A bench bioreactor's 10-litre glass hangs by its flange from this part. Datum is the vessel's axis and the bench; front is -y.

The neck is 200 mm across, the flange 242 mm, its underside at 504 mm, with a 5 mm fillet between. The glass lifts, then draws out forward. It sits on a rubber cushion beside the neck, 6 mm wide and 1.35 mm thick under load.

Four legs have shoulders at 499 mm and 7.94 x 10 mm pins, at x ±134, y ±55. Three M6 studs at radius 128 mm, at 90°, -30° and -150°, pull up 1,000 N each. Four centring pads, at 0°, 55°, 125° and 180°, take two M3 screws each, 125 mm out and 23 mm to either side. Two 10 mm rod handles stand at x ±145, y ±41 and lift 200 N each.

Steam reaches 121 °C; make 300 a year.

Because the glass leaves forward, a closed ring is ruled out. I use a horseshoe with a 206 mm gap, 3 mm wider than the neck on each side.

The outline is cut by laser from 10 mm 304 plate. The holes are then drilled in a jig and the ledge milled, as a laser's edge is no fit for pins and threads.

The ledge lies in a 245 mm recess, which keeps the steel 1.5 mm off a centred flange. It is 3.65 mm thick. The clamping force of 3,000 N centres on the vessel's axis, but the cushion, about 450 mm long, is open at the front, so it can't load the ledge evenly. Under a stiff flange the load falls from about 17 N/mm at the front ends to almost nothing at the back. The ledge is worst off some 15 mm forward of the axis, where 12.3 N/mm acts 15.6 mm from its root: 12.3 x 15.6 x 6 / 3.65² = 86 MPa, still well below 304's yield, which is about 200 MPa cold and 150 MPa at 121 °C. A 1.5 mm chamfer on its inner edge stands back from the neck's fillet.

The handles lie in half-round notches in the outer edge, open for welding. M5 holes from the corners let set screws hold the leg pins.

The part in build123d (millimetres):

```python
"""Collar. A horseshoe, open to the front, that carries the glass by its flange. Its underside is z = 0, 499 above the bench."""

from math import cos, radians, sin
from build123d import *

LEG_X = 134
LEG_Y = 55
LEG_PIN = 8
LEGS = [(sx * LEG_X, sy * LEG_Y) for sx in (-1, 1) for sy in (-1, 1)]
COLLAR_T, COLLAR_TOP, COLLAR_GAP, COLLAR_X = 10, 509, 206, 145
COLLAR_Z = COLLAR_TOP - COLLAR_T
COLLAR_SIDE = [(COLLAR_GAP / 2, -86), (124, -81), (COLLAR_X, -66), (COLLAR_X, -33), (137, -25), (137, 25), (COLLAR_X, 33), (COLLAR_X, 66), (124, 81)]
COLLAR_BACK = 142
LEDGE_D = 245
CUSHION_T = 1.5
LEDGE_CHAMFER = 1.5
LEG_SCREW_TURN, LEG_SCREW_FACE = 54.5, 15.3  # the set screws stand square to the collar's corners
HANDLE_D = 10
HANDLE_Y = 41
PAD_SCREW = (125, 23)
PAD_TURNS = (0, 55, 125, 180)
STUD_R = 128
STUD_TURNS = (-150, -30, 90)
RIM_Z = 520
FLANGE_T = 16
FLANGE_Z = RIM_Z - FLANGE_T
LEDGE_Z = FLANGE_Z - 0.9 * CUSHION_T
ABOVE = (Align.CENTER, Align.CENTER, Align.MIN)
CUT = Mode.SUBTRACT


def polar(r, turn):
    return r * cos(radians(turn)), r * sin(radians(turn))


def turned(*profile, mode=Mode.ADD):
    """Revolves corners (diameter, z) about Z into the part being built."""
    with BuildPart() as body:
        with BuildSketch(Plane.XZ):
            with BuildLine():
                Polyline(*dict.fromkeys((d / 2, z) for d, z in profile), close=True)
            make_face()
        revolve(axis=Axis.Z)
    add(body.part, mode=mode)


def barrel(d, z0, z1, low=0, high=0, mode=Mode.ADD):
    """A round step from z0 up to z1, its low and high edges chamfered; a negative chamfer flares, as at a bore's mouth."""
    turned((0, z0), (d - 2 * low, z0), (d, z0 + abs(low)), (d, z1 - abs(high)), (d - 2 * high, z1), (0, z1), mode=mode)


def radial(turn, r, z):
    """A place at radius r whose z points away from the axis."""
    return Rot(0, 0, turn) * Pos(r, 0, z) * Rot(0, 90, 0)


LEG_SCREWS = [Pos(*at) * radial(turn, 0, COLLAR_T / 2) for at, turn in zip(LEGS, (180 + LEG_SCREW_TURN, 180 - LEG_SCREW_TURN, -LEG_SCREW_TURN, LEG_SCREW_TURN))]
PAD_SCREWS = [Rot(0, 0, turn) * Pos(PAD_SCREW[0], side * PAD_SCREW[1]) for turn in PAD_TURNS for side in (-1, 1)]
STUDS = [polar(STUD_R, turn) for turn in STUD_TURNS]

gap, (back_x, back_y) = COLLAR_GAP / 2, COLLAR_SIDE[-1]
with BuildPart() as collar:
    with BuildSketch():
        with BuildLine():
            Polyline((gap, 0), *COLLAR_SIDE)
            mirror(about=Plane.YZ)
            ThreePointArc((-back_x, back_y), (0, COLLAR_BACK), (back_x, back_y))
            ThreePointArc((-gap, 0), (0, gap), (gap, 0))
        make_face()
        with GridLocations(2 * COLLAR_X, 2 * HANDLE_Y, 2, 2):
            Circle(HANDLE_D / 2 + 0.05, mode=CUT)
    extrude(amount=COLLAR_T)
    barrel(LEDGE_D, LEDGE_Z - COLLAR_Z, COLLAR_T, mode=CUT)
    barrel(COLLAR_GAP, 0, LEDGE_Z - COLLAR_Z, high=-LEDGE_CHAMFER, mode=CUT)
    for places, d in ((LEGS, LEG_PIN), (STUDS, 6), (PAD_SCREWS, 3)):
        with Locations(*places):
            Hole(d / 2)
    with Locations(*LEG_SCREWS):
        Cylinder(2.5, LEG_SCREW_FACE + 1, align=ABOVE, mode=CUT)

result = collar.part
```
